The driven axle of a small floor robot gets its torque from an upright spindle that crosses above it. We need the gear on the axle, turning it at half the spindle's speed, for 100,000 robots a year.

Distances along the axle start at the spindle's axis. The spindle's pinion has 12 teeth of module 0.5 and a tip radius of 3.55 mm, and its lower end is 4.8 mm above the axle's centre. The axle has a knurled seat, 3.4 mm across and 5 mm long, that begins at 3.7 mm against a 4.6 mm collar. A fixed axle bearing begins at 9.0 mm. If hair jams both wheels and turntable, up to 80 mN m acts on the gear for two seconds. It runs greased, close to the floor, with some dust.

Half speed from 12 teeth means 24. The shafts cross at right angles, so I use a face gear, moulded in acetal for its low friction and its resistance to repeated tooth bending. The worst jam puts about 13 N on the pinion (40 mN m at 3 mm).

The teeth stand between radii 5.7 and 6.85 mm, which puts them well inside the pinion's length above the axle. They are 1 mm deep on a disc 1.4 mm thick and 14.1 mm across.

The gear is pressed onto the knurl until it meets the collar, so the axle itself sets the depth of mesh and the fitter needs no gauge. The bore is 3.37 mm, 0.03 mm under the seat.

The pinion pushes the gear outward along the axle. A 6.2 mm hub therefore runs on to 8.85 mm and leaves only 0.15 mm to the bearing, so this float takes no more than that from the teeth's 0.85 mm overlap. That hub also gives the press fit its length.

CAD program (build123d, mm):

```python
"""Axle crown. Its face on z = 0 meets the collar, 3.7 mm from the spindle's axis; +z points outward along the axle."""

import math
from build123d import *

DRAFT = 0.7
LEAD_IN = 0.3
KNURL_FIT = 0.03  # a bore is so much under its knurled shaft
MODULE, PRESSURE_ANGLE, SHIFT, BACKLASH = 0.5, 20, 0.25, 0.1  # pinions are shifted out, wheels in
PINION_TEETH = 12
CROWN_TIP, CROWN_ROOT, CROWN_T = 2.7, 3.7, 1.4  # a crown's tips and roots from its pinion's axis; its disc
AXLE_TEETH = 24
AXLE_FACE = (5.7, 6.85)
WHEEL_HUB = (6.2, 7)
AXLE_SEAT = (3.4, 5)
AXLE_CROWN_HUB = 3.75
UP = (Align.CENTER, Align.CENTER, Align.MIN)
ADD = Mode.ADD
CUT = Mode.SUBTRACT


def lean(height, draft=DRAFT):
    """How far a drafted face leans over that height."""
    return abs(height) * math.tan(math.radians(draft))


def profile_face(profile, plane):
    """A polygon; a third number rounds that corner."""
    with BuildSketch(plane) as section:
        Polygon(*[p[:2] for p in profile], align=None)
        for u, v, radius in [p for p in profile if len(p) == 3]:
            fillet(section.vertices().sort_by_distance((u, v, 0))[0], radius)
    return section.sketch


def spin(profile, at=(0, 0), mode=ADD):
    """Revolves (r, z) corners about the upright through `at`."""
    return revolve(Pos(*at) * profile_face(profile, Plane.XZ), Axis((*at, 0), (0, 0, 1)), mode=mode)


def post(spots, d, z0, z1, mode=ADD, draft=DRAFT):
    """Drafted round posts or bores that are d across at z0."""
    with Locations(*[Location((x, y, z0), (0 if z1 > z0 else 180, 0, 0)) for x, y in spots]):
        return Cone(d / 2, d / 2 - lean(z1 - z0, draft), abs(z1 - z0), align=UP, mode=mode)


def rod(spots, d, z0, z1, mode=ADD):
    """Short round faces and pin holes, which need no draft."""
    with Locations(*[(x, y, min(z0, z1)) for x, y in spots]):
        return Cylinder(d / 2, abs(z1 - z0), align=UP, mode=mode)


def bore(spots, d, mouth, end, draft=0):
    """Pin holes with a lead-in at the mouth."""
    way, narrower = math.copysign(LEAD_IN, end - mouth), abs(end - mouth) * math.tan(math.radians(draft))
    pin = spin([(0, mouth), (d / 2 + LEAD_IN, mouth), (d / 2, mouth + way), (d / 2 - narrower, end), (0, end)], mode=Mode.PRIVATE)
    with Locations(*spots):
        add(pin, mode=CUT)


def tooth_angle(teeth, r):
    """Half the angle that an involute tooth fills at the radius r."""
    pressure, shift = math.radians(PRESSURE_ANGLE), SHIFT if teeth == PINION_TEETH else -SHIFT
    roll = math.acos(min(1, MODULE * teeth / 2 * math.cos(pressure) / r))
    thick = MODULE * (math.pi / 2 + 2 * shift * math.tan(pressure)) - BACKLASH / 2
    return thick / (MODULE * teeth) + math.tan(pressure) - pressure - math.tan(roll) + roll


def crown_teeth(teeth, face):
    """Adds face-gear teeth that hang under z = 0, with a gap toward +x."""
    sections = []
    for r in face:
        rolling = r * PINION_TEETH / teeth
        slope = math.tan(math.acos(MODULE * PINION_TEETH / 2 * math.cos(math.radians(PRESSURE_ANGLE)) / rolling))
        thick = 2 * math.pi * r / teeth - 2 * rolling * tooth_angle(PINION_TEETH, rolling) - BACKLASH
        root, tip = (thick / 2 + (depth - rolling) * slope for depth in (CROWN_ROOT, CROWN_TIP))
        sections.append(profile_face([(-root, 0), (-tip, CROWN_TIP - CROWN_ROOT), (tip, CROWN_TIP - CROWN_ROOT), (root, 0)], Plane.YZ.offset(r)))
    tooth = loft(sections, mode=Mode.PRIVATE)
    with PolarLocations(0, teeth, start_angle=180 / teeth):
        add(tooth)


with BuildPart() as gear:
    rod([(0, 0)], 2 * AXLE_FACE[1] + 0.4, 0, CROWN_T)
    crown_teeth(AXLE_TEETH, AXLE_FACE)
    post([(0, 0)], WHEEL_HUB[0], CROWN_T, CROWN_T + AXLE_CROWN_HUB)
    bore([(0, 0)], AXLE_SEAT[0] - KNURL_FIT, 0, CROWN_T + AXLE_CROWN_HUB)

result = gear.part
```
